A spraying drone shares out up to 350 A at 58.8 V on a circuit board between two decks. This part keeps water off that board.

Origin: the lower deck's top, under the board's centre.
- Board: 108 x 78 mm, on four standoffs 10 mm high at x = ±47, y = -19 and 20.
- Above is a hatch. Its lid's underside lies at z = 42, with a sponge gasket that seals at 3.5 mm.
- Leads leave level. At each x end: two 7.5 mm ones at y = -30 and -8, and two 4.5 mm ones at y = 10 and 30. Toward +y: two 7.5 mm ones at x = ±12, and two 4.5 mm ones, free in place and height. Heights of the others: about 24 to 25.
- The same box serves at the front and at the rear. At the front the four 7.5 mm leads at the x ends are absent, at the rear one of the free two.
- Their lugs, up to 12 mm wide, are already on when they are threaded in.
- In one place, two M4 nuts 8 mm across stand on the deck at (±18, 33).
- Neighbours stand at y = -46 and 60, and at the rear the arm sockets' corners at (±68.8, 43).
- Condensation must get out. The deck has a 4.5 mm drain hole at (0, -30). 800 a year.

With 350 A inside, the plastic must not feed a fire, so I take a V0 grade, PBT-GF30, which also takes up little water.

The box is an open tray of 126 x 85 mm with 2 mm walls. It is 38.5 mm high: 42 less the gasket's 3.5. The mould parts 3 mm below the rim, so no seam or gate mark crosses the sealing face, and the walls have 1° of draft both ways from there.

Twelve lead holes of 14 mm let the 12 mm lugs pass; a grommet on each lead then fills its hole, and a blanking plug fills each hole that has no lead. They lie in three walls, and moulding them would take slides on three sides. At 800 a year I drill them instead.

The floor has 5 mm holes round the standoffs and 9 mm ones over the two nuts, so that it lies flat on the deck in a bed of silicone. A 4.5 mm weep hole over the deck's drain hole, and as wide, lets condensation out. Over a 2 mm hole, surface tension could hold about 15 mm of water, and the board's underside lies at 10; this one holds back 6.5 mm at most. The silicone must stay clear of it. Round the board about 1 mm is left in y, so it can be lifted out through the hatch.

CAD program (CadQuery, mm):

```python
"""Power box."""

import math
import cadquery as cq

DRAFT = 1
BEAM_H = 40
DECK_T = 2
CAMERA_BRACKET_SCREWS = [(x, -252) for x in (-18, 18)]
STANDOFF_L = 10
POWER_BOARD_Y = {"front": -285, "rear": 186}
POWER_BOARD_T = 3
POWER_HOLES = [(x, y) for x in (-47, 47) for y in (-19, 20)]
TERMINAL_X = 32
TERMINALS = {"battery": [(TERMINAL_X, -30), (TERMINAL_X, -8)], "link": [(-TERMINAL_X, -30), (-TERMINAL_X, -8)], "feed": [(12, -2), (-12, -2)],
             "left": [(TERMINAL_X, 30), (TERMINAL_X, 10)], "right": [(-TERMINAL_X, 30), (-TERMINAL_X, 10)]}  # plus, minus; left and right feed the arms
LEAD_WAYS = {"battery": 0, "link": 180, "feed": 90, "left": 0, "right": 180, "outlets": 90}  # the way that each pair leaves
TERMINAL_H = 8
LUGS = {"Cable lug": (12, 2, 24, 7.5, 11), "Arm lug": (9.5, 1.7, 18, 5.5, 8)}  # 16 and 6 mm2: the palm's width and thickness, screw to end, the tube's diameter and length
AUX_WAY_X = (49, 31)
AUX_WAY_Z = 29
BOX, BOX_R, BOX_WALL, BOX_WAY_D, BOX_FOOT_D, BOX_NUT_D, WEEP_AT, WEEP_D = (126, 85), 3, 2, 14, 5, 9, (0, -30), 4.5  # a weep hole under 2.9 mm could hold water up to the board
SEAL_T = 3.5


def slope(angle):
    return math.tan(math.radians(angle))


def polar(r, angle):
    return r * math.cos(math.radians(angle)), r * math.sin(math.radians(angle))


def shifted(places, x, y):
    return [(u + x, v + y) for u, v in places]


BOX_H, TERMINAL_TOP = BEAM_H + DECK_T - SEAL_T, STANDOFF_L + POWER_BOARD_T + TERMINAL_H
BOX_PARTING = BOX_H - 3  # the mould's seam and gate lie below the sealing rim


def lug_of(use):
    return "Arm lug" if use in ("left", "right") else "Cable lug"


def box_ways(use):
    """On the outside of the wall, where the two leads of a pair pass it."""
    places, z = ([(x, 0) for x in AUX_WAY_X], AUX_WAY_Z) if use == "outlets" else (TERMINALS[use], TERMINAL_TOP + LUGS[lug_of(use)][3] / 2)
    dx, dy = map(round, polar(1, LEAD_WAYS[use]))
    half_x, half_y = (size / 2 - (BOX_PARTING - z) * slope(DRAFT) for size in BOX)
    return [cq.Plane((dx * half_x if dx else x, dy * half_y if dy else y, z), (0, 0, 1), (dx, dy, 0)) for x, y in places]


def box_plan(inset, r):
    x, y = (size - 2 * inset for size in BOX)
    return cq.Sketch().rect(x, y).vertices().fillet(r)


def drafted(z0, z1, inset=0):
    """The box's plan at z0, narrowing with the draft to z1."""
    r = max(BOX_R - inset, 1.7)
    draw = abs(z1 - z0) * slope(DRAFT)
    return (
        cq.Workplane("XY")
        .placeSketch(
            box_plan(inset, r).moved(cq.Location(cq.Vector(0, 0, z0))),
            box_plan(inset + draw, r - draw).moved(cq.Location(cq.Vector(0, 0, z1))),
        )
        .loft(ruled=True)
    )


def box_room():
    return drafted(BOX_H, BOX_WALL, BOX_WALL - (BOX_H - BOX_PARTING) * slope(DRAFT))


def floor_holes(places, d):
    return cq.Workplane("XY").pushPoints(places).circle(d / 2).extrude(BOX_WALL)


def moulded_box():
    return (
        drafted(BOX_PARTING, 0)
        .union(drafted(BOX_PARTING, BOX_H))
        .cut(box_room())
        .cut(floor_holes(POWER_HOLES, BOX_FOOT_D))
        .cut(floor_holes(shifted(CAMERA_BRACKET_SCREWS, 0, -POWER_BOARD_Y["front"]), BOX_NUT_D))  # over the camera's nuts
        .cut(floor_holes([WEEP_AT], WEEP_D))
    )


box = moulded_box()
for use in LEAD_WAYS:
    for way in box_ways(use):
        box = box.cut(cq.Workplane(way).workplane(offset=-BOX_WALL - 1).circle(BOX_WAY_D / 2).extrude(BOX_WALL + 2))

result = box
```
